At the bottom of a crop sprayer's tank, a screwed bowl joins the spout to the suction hose and holds a strainer that the user takes out to rinse. Downward from the spout's end face, which has an 18 mm bore, come a gasket of 25.5 x 18 mm, 4 mm thick and pressed to 3.2, then the strainer's flange, 21 mm across and 1 mm thick, whose 15 x 32 mm thimble stands up into the spout; the spout has an M28 x 2 outside thread with a collar 14 mm above its end, and the hose elbow screws in from below with a G1/4 thread 8 mm long. The bowl sees crop chemicals and slight suction, its lower face may lie at most 25 mm below the spout's end, and 150 are needed a year.

Crop chemicals and threads that are undone often point to acetal. At 150 a year the bowl is turned from rod, as every feature but its two flats is round about one axis; the flats are milled afterwards.

The M28 x 2 thread is 12 mm deep. With the gasket pressed, the spout's end stands 3.2 mm off its floor, so 8.8 mm overlap, about four turns. The wall outside the thread is 3 mm.

In the floor is a recess 21.8 mm across and 1 mm deep. The strainer's flange lies flush in it, so one gasket holds the strainer and also seals on the floor round it. Without the recess the gasket would rest on the flange alone, and liquid could pass underneath.

Below that, an 18 mm chamber leads to the G1/4 port, which is 11 mm long. The outside tapers there and leaves 4.4 mm of wall at the lower face. The bowl is 30 mm high, and its lower face ends 21 mm under the spout.

With a smooth, round outside the bowl couldn't be relied on to be tightened or undone by hand. The gasket has 256 mm² and, squeezed by a fifth, presses back with roughly 1.5 MPa, or 0.4 kN; with friction of 0.2 in thread and gasket that takes about 2 N m, while a wet glove that grips 34 mm with 100 N gives 1 N m at best. So the bowl has two milled flats, 30 mm across, from 15 mm below its upper rim down to where they run out in the taper; they take a 30 mm spanner and leave 6 mm of wall round the chamber. As they start 3 mm below the thread's floor, 3.2 mm of wall is left at the thread's lower end; 2 mm higher up, they would leave 1.4 mm.

The model, in FreeCAD:

```python
"""Outlet bowl, upright as fitted: z = 0 is its upper rim, and the spout's end face lies at z = -8.8."""

import FreeCAD as App
import Part
from FreeCAD import Vector

SPOUT_THREAD_D = 28
BOWL_D, BOWL_H, BOWL_DEEP, BOWL_ROOM_D, BOWL_ROOM = 34, 30, 12, 18, 19
PORT_D = 13.16
STRAINER_FLANGE = (21, 1)
FLATS, FLATS_TOP = 30, -15  # across, for a spanner; they start clear of the thread's floor


def spun(points):
    """Revolves the half section (r, z) about the z axis."""
    corners = [Vector(r, 0, z) for r, z in points]
    face = Part.Face(Part.makePolygon(corners + corners[:1]))
    return face.revolve(Vector(0, 0, 0), Vector(0, 0, 1), 360)


BOWL_OUTSIDE = [(BOWL_D / 2 - 0.6, 0), (BOWL_D / 2, -0.6), (BOWL_D / 2, -BOWL_ROOM), (BOWL_D / 2 - 6, -BOWL_H)]
STRAINER_SEAT_R, STRAINER_SEAT_Z = STRAINER_FLANGE[0] / 2 + 0.4, -BOWL_DEEP - STRAINER_FLANGE[1]
BOWL_SUMP = [(STRAINER_SEAT_R, -BOWL_DEEP), (STRAINER_SEAT_R, STRAINER_SEAT_Z), (BOWL_ROOM_D / 2, STRAINER_SEAT_Z), (BOWL_ROOM_D / 2, -BOWL_ROOM)]
BOWL_INSIDE = [(SPOUT_THREAD_D / 2, 0), (SPOUT_THREAD_D / 2, -BOWL_DEEP), *BOWL_SUMP, (PORT_D / 2, -BOWL_ROOM)]

bowl = spun(BOWL_OUTSIDE + [(PORT_D / 2, -BOWL_H)] + BOWL_INSIDE[::-1])
for y in (FLATS / 2, -FLATS / 2 - BOWL_D):  # the flats run out in the taper
    bowl = bowl.cut(Part.makeBox(2 * BOWL_D, BOWL_D, BOWL_H, Vector(-BOWL_D, y, FLATS_TOP - BOWL_H)))

result = bowl
Part.show(result)
```
